- Base of a palm-sized folding quadcopter, 200,000 a year. Millimetres; z from the ground, nose toward −y, origin midway between the rotors.
- Four arms pivot at x ±17.8, y ±19.0. Hubs: radius 3, eye 3.2, z 15.3 to 19.2, with rim notches 0.5 deep. They point 26° outward from x and fold toward mid-side, 120° rear and 94° front. They must stop and click at both ends: open on a heel of radius 4.15 that runs 81° round the hub from the arm's centre line, on the side away from the fold, and folded on the flank of the 4.7 wide beam.
- A frame lands on top at z 19.3. Its 3.05 bosses reach down to z 17.3 on the pivots, pulled down by 1.4 screws from below. Its fingers close the camera's slots down to z 12.4.
- A cell, 31.5 × 20 × 6 with 1 mm foam pads, enters from below onto a door whose top is at z 8.5. The door snaps over the belly's edges at y −18.2 and 24.2.
- A camera 13.4 wide drops in from above. It tilts with friction on 1.65 pins at y −26.7, z 11.4.
- Two 0.5 leads enter from each arm.
- Dry indoor use, with bumps.

One piece has to hold the arms, cell and camera in line, so I mould it in ABS. The parting runs round the waist at z 15.2, but climbs to the rim at the nose: the front face leans forward by 1.2 mm, so the lower half of the mould has to form it. Walls of 1.15 mm at the waist thin to 1.0 at rim and belly with the draft, and no slides are needed.

Each pivot gets a 3.05 mm post up to z 17.3, where the frame's boss continues it. A 1.6 mm hole lets the screw through. The edges of each shoulder's window are the arm's two stops.

The click comes from a leaf beside each hub, 1.4 mm thick in front and 1.0 at the rear, where it is shorter. It is cut free of the floor so that it can bend.

The cell bay has a 1 mm roof, side ribs 21 mm apart and flat end walls. Under the nose, two hangers have slots open at the top, so the camera drops in. Small pips beside each slot press on its flanks for friction.

CAD program (FreeCAD, mm):

```python
"""Lower shell."""

import FreeCAD as App
import Part
from FreeCAD import Vector
from math import cos, degrees, hypot, radians, sin, tan

WALL = 1  # all ABS mouldings
DRAFT = 0.6
PLAY = 0.15  # more than the 0.1 that mouldings vary by
ROTOR_X, ROTOR_Y = 31, 25.4
ARM_ANGLE, ARM_LENGTH = 26, 14.7
FOLDS = {-1: 94, 1: 120}  # front and rear: the front arm stops further out, so that the blades of one side nest along the body
PIVOT_X = ROTOR_X - ARM_LENGTH * cos(radians(ARM_ANGLE))
PIVOT_Y = ROTOR_Y - ARM_LENGTH * sin(radians(ARM_ANGLE))
TILT_Y, TILT_Z = -26.7, 11.4
CORNERS = {"front left": (1, -1), "front right": (-1, -1), "rear left": (1, 1), "rear right": (-1, 1)}
NOSE_Y, TAIL_Y = -33, 27
BODY_PLAN = [(9.15, NOSE_Y), (12, -13), (12, 16), (10.3, 26.6)]  # left half at the waist
BELLY_Z, WAIST_Z, FRAME_Z, RIM_Z = 7.5, 15.2, 19.3, 23.3
WAIST_WALL = 1.15  # the draft thins it to WALL at rim and belly
CHIN_Y, CHIN_Z, BROW_Y = -31.6, 17, -32.8  # the front face leans forward
CHEST_Y, ARCH_R = -21, 4  # wall behind the camera, and the cheeks' arch
DOOR_FRONT, DOOR_REAR = -18.2, 24.2
ROOF_FRONT, ROOF_REAR = -15.8, 18.6  # roof of the cell bay
GUIDE_X, GUIDE_YS = 10.5, (-10, 1.5, 13)  # ribs that guide the cell and stop the door just past its catch
CELL_STOPS, RIB_T = {-1: (3.6, 0.3), 1: (6.5, 0.5)}, 1.2  # front and rear: flat walls from this x outward, and their gap to the cell
TAIL_LIGHT_W, TAIL_LIGHT_H = 4, 2.6  # the air that cools the boards comes in over the camera and leaves here
SHOULDER_R = 4.2
SHOULDER_BOTTOM = 13.7
SHOULDER_BEVEL = 0.5
SHOULDER_HOLLOW_R = 3.15
SHOULDER_SIDES = {-1: (40, 28), 1: (27, 6)}  # front and rear: angles of the window side and of the closed side
EYE_D = 3.2
POST_D, POST_SPLIT_Z = EYE_D - PLAY, 17.3  # the post stands on the shell, and the frame's boss continues it
LEAD_WAYS = {-1: 2.6, 1: 5}  # front and rear: gap in the side wall for the motor leads
LEAF_GAP, LEAF_SLOT, LEAF_TOP = 0.05, 0.9, FRAME_Z - 2 * PLAY  # detent spring
LEAVES = {-1: (7.2, 1.4), 1: (5.4, 1)}  # front and rear: its mean free length and its thickness
DETENT_R, DETENT_DEPTH = 0.45, 0.6  # the free bump reaches this far inside the hub's rim
CLEAR_D = 1.6
HOOK_W = 2.7
TAIL_HOOK_Y = 23.9
BEAM_W = 4.7
HUB_R = 3
HEEL = 80  # the window's share: the arm's heel is 1 degree longer, for draft and the eye's play
CAMERA_W = 13.4
HANGER_X, HANGER_W, HANGER_T, HANGER_SLOT = 6.8, 3.8, 1.15, 1.8
HANGER_RAKE = 25  # the rear leg widens toward its root
TRUNNION_END = 8.2
PIP_R, PIP_OFFSET = 0.4, 1.35  # each hanger springs against the camera's flank with a pip on either side of the pin
HANGER_PINCH = {-1: 0.23, 1: 0.2}  # front and rear pip: the front leg is the softer
CELL_LONG = 31.5
CELL_Y = 1.4
CELL_Z = BELLY_Z + WALL


def polar(radius, angle, about=(0, 0)):
    return about[0] + radius * cos(radians(angle)), about[1] + radius * sin(radians(angle))


def outline(points, through=None):
    """A closed wire; its last side is straight, or an arc through the given point."""
    if through:
        last = Part.Arc(points[-1], through, points[0]).toShape()
    else:
        last = Part.makeLine(points[-1], points[0])
    return Part.Wire([*Part.makePolygon(points).Edges, last])


def symmetric(left):
    """An outline from its half at +x."""
    return [*left, *((-x, y) for x, y in reversed(left))]


def rect(x0, x1, y0, y1):
    return [(x0, y0), (x1, y0), (x1, y1), (x0, y1)]


def at_corner(points, sx, sy=1):
    """Points of the rear left corner, mirrored to another."""
    return [(sx * x, sy * y) for x, y in points]


def offset(points, amount):
    """Moves the sides of a polygon outward, or inward if negative."""
    following = [*points[1:], points[0]]
    area = sum(x0 * y1 - x1 * y0 for (x0, y0), (x1, y1) in zip(points, following))
    way = 1 if area > 0 else -1
    normals = []
    for (x0, y0), (x1, y1) in zip(points, following):
        length = hypot(x1 - x0, y1 - y0)
        normals.append((way * (y1 - y0) / length, way * (x0 - x1) / length))
    moved = []
    for i, (x, y) in enumerate(points):
        (ax, ay), (bx, by) = normals[i - 1], normals[i]
        k = amount / (1 + ax * bx + ay * by)
        moved.append((x + k * (ax + bx), y + k * (ay + by)))
    return moved


def draft_inset(start, end, taper):
    return abs(end - start) * tan(radians(taper))


def frustum(low, high, rounded=False):
    """A solid of flat sides between two outlines; if rounded, an arc through the last point closes each outline."""
    low_through = high_through = None
    if rounded:
        *low, low_through = low
        *high, high_through = high
    faces = [Part.Face(outline(low, low_through)), Part.Face(outline(high, high_through))]
    for i in range(1 if rounded else 0, len(low)):
        faces.append(Part.Face(outline([low[i - 1], low[i], high[i], high[i - 1]])))
    if rounded:
        arc = Part.Arc(low[-1], low_through, low[0]).toShape()
        side = Part.makeLine(low[-1], high[-1])
        faces.extend(side.revolve(arc.Curve.Center, arc.Curve.Axis, degrees(arc.LastParameter - arc.FirstParameter)).Faces)
    return Part.makeSolid(Part.makeShell(faces))


def prism(points, start, end, taper=DRAFT):
    """Extrudes a polygon from start to end along z; the draft narrows it toward end, or widens it if negative."""
    narrowed = offset(points, -draft_inset(start, end, taper))
    return frustum([Vector(x, y, start) for x, y in points], [Vector(x, y, end) for x, y in narrowed])


def across(points, through=None, x0=-20, x1=20):
    """Extrudes a side view (y, z) along x."""
    wire = outline([Vector(x0, y, z) for y, z in points], Vector(x0, *through) if through else None)
    return Part.Face(wire).extrude(Vector(x1 - x0, 0, 0))


def body_plan(inset=0):
    return offset(symmetric(BODY_PLAN), -inset)


def body_slice(inset, y0, y1, end, taper=DRAFT):
    """The body's plan between y0 and y1, extruded from the waist."""
    return prism(body_plan(inset), WAIST_Z, end, taper).common(prism(rect(-20, 20, y0, y1), WAIST_Z, end, taper))


def shoulder_plan(sx, sy, radius, root, z):
    window, closed = SHOULDER_SIDES[sy]
    pivot = (PIVOT_X, PIVOT_Y)
    a, b = polar(radius, window - 90, pivot), polar(radius, closed + 90, pivot)
    points = [a, (root, a[1] - (a[0] - root) * tan(radians(window))), (root, b[1] - (b[0] - root) * tan(radians(closed))), b,
              polar(radius, ARM_ANGLE, pivot)]
    return [Vector(x, y, z) for x, y in at_corner(points, sx, sy)]


def shoulder(sx, sy, radius, start, end, taper=DRAFT, root=8):
    """The sides are tangent to the arc, so that a smaller radius insets them too."""
    inset = draft_inset(start, end, taper)
    return frustum(shoulder_plan(sx, sy, radius, root, start), shoulder_plan(sx, sy, radius - inset, root + inset, end), True)


def shoulder_hollow(sx, sy, start, end, taper=DRAFT):
    """The hollow of a shoulder, outside the body."""
    return shoulder(sx, sy, SHOULDER_HOLLOW_R, start, end, taper).cut(prism(body_plan(-0.05), start, end, -taper))


def swing_plan(sx, sy):
    """The room that heel and beam sweep; its two edges are the open and the folded stop."""
    pivot, folded = (PIVOT_X, PIVOT_Y), ARM_ANGLE - FOLDS[sy]
    flank = polar(BEAM_W / 2, folded - 90, pivot)
    return at_corner([pivot, polar(6, ARM_ANGLE + HEEL, pivot), polar(14, ARM_ANGLE, pivot), polar(14, folded, flank), flank], sx, sy)


def chin_line(inset=0):
    """Underside and front face of the nose in side view, from the arch to the rim."""
    return [(CHEST_Y - ARCH_R, WAIST_Z + inset), (CHIN_Y + inset, CHIN_Z + inset * 0.8), (BROW_Y + inset, RIM_Z)]


def body_side():
    arch = (CHEST_Y - ARCH_R, WAIST_Z - ARCH_R)
    return across([*chin_line(), (TAIL_Y, RIM_Z), (TAIL_Y, BELLY_Z), (CHEST_Y, BELLY_Z), polar(ARCH_R, 0, arch)],
                  polar(ARCH_R, 45, arch))


def hanger_side():
    tilt = (TILT_Y, TILT_Z)
    front, rear = polar(HANGER_W / 2, 180, tilt), polar(HANGER_W / 2, -HANGER_RAKE, tilt)
    return across([rear, polar(8, 90 - HANGER_RAKE, rear), polar(7, 90 + DRAFT, front), front], polar(HANGER_W / 2, -90, tilt))


def trunnion_slot():
    """A round seat for the pin, and the narrower way down to it."""
    end = TRUNNION_END + PLAY
    seat = Part.makeCylinder(HANGER_SLOT / 2, 2 * end, Vector(-end, TILT_Y, TILT_Z), Vector(1, 0, 0))
    top = HANGER_SLOT / 2
    bottom = top - 8 * tan(radians(2 * DRAFT))
    way = across([(TILT_Y - bottom, TILT_Z), (TILT_Y + bottom, TILT_Z), (TILT_Y + top, TILT_Z + 8), (TILT_Y - top, TILT_Z + 8)],
                 None, -end, end)
    return [seat, way]


def above_chin(inset):
    return across([*chin_line(inset), (BROW_Y + inset, RIM_Z + 1), (TAIL_Y, RIM_Z + 1), (TAIL_Y, WAIST_Z),
                   (CHEST_Y + WALL, WAIST_Z), (CHEST_Y + WALL, WAIST_Z + inset)])


LEAF_X = PIVOT_X - HUB_R - LEAF_GAP  # the leaf's face toward the hub


def pivot_post(at, root):
    """Half of an arm's post, from its root to where the halves meet."""
    radius = POST_D / 2
    post = Part.makeCone(radius, radius - draft_inset(root, POST_SPLIT_Z, DRAFT), POST_SPLIT_Z - root, Vector(*at, root))
    return post.makeChamfer(0.3, [e for e in post.Edges if e.BoundBox.ZMin > root + 1])


def leaf(sx, sy, start, end, taper=DRAFT):
    """The detent's leaf. Its tip is cut back, so that it clears the leads when it bends."""
    thick, tip = LEAVES[sy][1], PIVOT_Y + DETENT_R
    plan = [(LEAF_X - thick, 0), (LEAF_X, 0), (LEAF_X, tip), (LEAF_X - 0.5, tip), (LEAF_X - thick, tip - thick)]
    return prism(at_corner(plan, sx, sy), start, end, taper).common(shoulder(sx, sy, SHOULDER_R - WALL / 2, start, end, taper))


def bump_plan(sx, sy, inset, z):
    centre = PIVOT_X - HUB_R + DETENT_DEPTH - DETENT_R
    radius, root = DETENT_R - inset, LEAF_X - 0.2 + inset
    points = [(centre, PIVOT_Y + radius), (root, PIVOT_Y + radius), (root, PIVOT_Y - radius), (centre, PIVOT_Y - radius),
              (centre + radius, PIVOT_Y)]
    return [Vector(x, y, z) for x, y in at_corner(points, sx, sy)]


def bump(sx, sy, start, end):
    return frustum(bump_plan(sx, sy, 0, start), bump_plan(sx, sy, draft_inset(start, end, DRAFT), end), True)


def make_hangers(room):
    top = CHIN_Z + WALL
    leg = [(HANGER_X + 0.05, top), (HANGER_X - 0.05, TILT_Z), (HANGER_X, BELLY_Z), (HANGER_X + HANGER_T - 0.1, BELLY_Z), (HANGER_X + HANGER_T, top)]
    hanger = Part.Face(outline([Vector(x, CHEST_Y, z) for x, z in leg])).extrude(Vector(0, NOSE_Y - CHEST_Y, 0))
    pips = [Part.makeSphere(PIP_R, Vector(CAMERA_W / 2 - pinch + PIP_R, TILT_Y + sy * PIP_OFFSET, TILT_Z))
            for sy, pinch in HANGER_PINCH.items()]
    hanger = hanger.multiFuse(pips).common(hanger_side())
    hanger = hanger.cut(room.translated(Vector(0, 0, -WALL / 2)))
    return [hanger, hanger.mirror(Vector(0, 0, 0), Vector(1, 0, 0))]


def make_lower_shell():
    outer = body_plan()
    room = prism(body_plan(WAIST_WALL), WAIST_Z, RIM_Z + 1, -DRAFT).common(above_chin(WALL))

    shell = prism(outer, WAIST_Z, RIM_Z).fuse(prism(outer, WAIST_Z, BELLY_Z))
    shell = shell.common(body_side())
    shell = shell.cut(body_slice(WAIST_WALL, NOSE_Y, CHEST_Y, BELLY_Z, -DRAFT))  # between the cheeks
    for sx, sy in CORNERS.values():
        shell = shell.fuse(shoulder(sx, sy, SHOULDER_R, WAIST_Z, FRAME_Z))
        shell = shell.fuse(shoulder(sx, sy, SHOULDER_R, WAIST_Z, SHOULDER_BOTTOM + SHOULDER_BEVEL))
        shell = shell.fuse(shoulder(sx, sy, SHOULDER_R - 0.02, SHOULDER_BOTTOM + SHOULDER_BEVEL, SHOULDER_BOTTOM, 45))
    shell = shell.removeSplitter().cut(room)

    # Cell bay from below, and the wells over the belly at its ends
    shell = shell.cut(body_slice(WAIST_WALL, DOOR_FRONT, DOOR_REAR, BELLY_Z, -DRAFT))
    for y0, y1 in ((CHEST_Y + WALL, DOOR_FRONT + 1), (DOOR_REAR - 1, TAIL_Y)):
        shell = shell.cut(body_slice(WAIST_WALL, y0, y1, CELL_Z))
    shell = shell.fuse(body_slice(WALL / 2, ROOF_FRONT, ROOF_REAR, WAIST_Z + WALL, 0)).removeSplitter()
    ribs = []
    for sx in (1, -1):
        for y in GUIDE_YS:
            ribs.append(prism(at_corner(rect(GUIDE_X, GUIDE_X + 1, y - RIB_T / 2, y + RIB_T / 2), sx), WAIST_Z, CELL_Z + PLAY))
        for sy, (x, gap) in CELL_STOPS.items():
            face = CELL_LONG / 2 + sy * CELL_Y + gap
            stop = prism(at_corner(rect(x, 20, face, face + RIB_T), sx, sy), WAIST_Z, CELL_Z + PLAY)
            ribs.append(stop.common(prism(body_plan(WALL / 2), WAIST_Z, CELL_Z + PLAY)))
    shell = shell.multiFuse(ribs).removeSplitter()

    for sx, sy in CORNERS.values():
        pivot, thick = (sx * PIVOT_X, sy * PIVOT_Y), LEAVES[sy][1]
        shell = shell.cut(shoulder_hollow(sx, sy, WAIST_Z, FRAME_Z, -DRAFT))
        shell = shell.cut(prism(swing_plan(sx, sy), WAIST_Z, FRAME_Z, -DRAFT))
        shell = shell.cut(shoulder(sx, sy, SHOULDER_R + 0.03, FRAME_Z, RIM_Z, -DRAFT))  # takes the frame's tongue
        way = shoulder(sx, sy, SHOULDER_HOLLOW_R, WAIST_Z, FRAME_Z, -DRAFT)
        way = way.common(prism(at_corner(rect(9, LEAF_X - thick, 0, TAIL_Y), sx, sy), WAIST_Z, FRAME_Z, -DRAFT))
        way = way.cut(shoulder(sx, sy, SHOULDER_HOLLOW_R, WAIST_Z, FRAME_Z).translated(Vector(0, -sy * LEAD_WAYS[sy], 0)))
        shell = shell.cut(way)
        shell = shell.cut(shoulder_hollow(sx, sy, SHOULDER_BOTTOM, WAIST_Z - WALL))  # recess for the screw head
        shell = shell.fuse(pivot_post(pivot, WAIST_Z))
        shell = shell.cut(Part.makeCylinder(CLEAR_D / 2, POST_SPLIT_Z - SHOULDER_BOTTOM, Vector(*pivot, SHOULDER_BOTTOM)))
        # Detent leaf, cut free of the floor; the bump's top is a lead-in for the arm
        free = at_corner(rect(LEAF_X - thick - LEAF_SLOT, LEAF_X + LEAF_SLOT, 0, PIVOT_Y + DETENT_R + LEAF_SLOT), sx, sy)
        free = prism(free, SHOULDER_BOTTOM, WAIST_Z, 0)
        shell = shell.cut(free.common(shoulder(sx, sy, SHOULDER_HOLLOW_R - 0.05, SHOULDER_BOTTOM, WAIST_Z, 0)))
        shell = shell.fuse(leaf(sx, sy, WAIST_Z, LEAF_TOP).fuse(bump(sx, sy, WAIST_Z, LEAF_TOP)).removeSplitter())
        shell = shell.fuse(leaf(sx, sy, WAIST_Z, WAIST_Z - WALL, 0)).removeSplitter()
        lead_in = Part.makeCone(HUB_R - DETENT_DEPTH, HUB_R - 0.2, 0.45, Vector(*pivot, LEAF_TOP - 0.45))
        shell = shell.cut(lead_in.rotated(Vector(*pivot, 0), Vector(0, 0, 1), 90))  # turns the cone's seam away from the bump

    shell = shell.multiFuse(make_hangers(room)).removeSplitter()
    shell = shell.cut(prism(rect(-HANGER_X - 0.05, HANGER_X + 0.05, CHIN_Y + WALL + 0.1, CHEST_Y), WAIST_Z, FRAME_Z, 0))  # the camera drops through here
    for tool in trunnion_slot():
        shell = shell.cut(tool)
    for sx in (1, -1):
        light = rect(HOOK_W, HOOK_W + TAIL_LIGHT_W, TAIL_HOOK_Y, TAIL_Y)
        shell = shell.cut(prism(at_corner(light, sx), RIM_Z - TAIL_LIGHT_H, RIM_Z, -DRAFT))
    return shell.removeSplitter()


result = make_lower_shell()
Part.show(result)
```
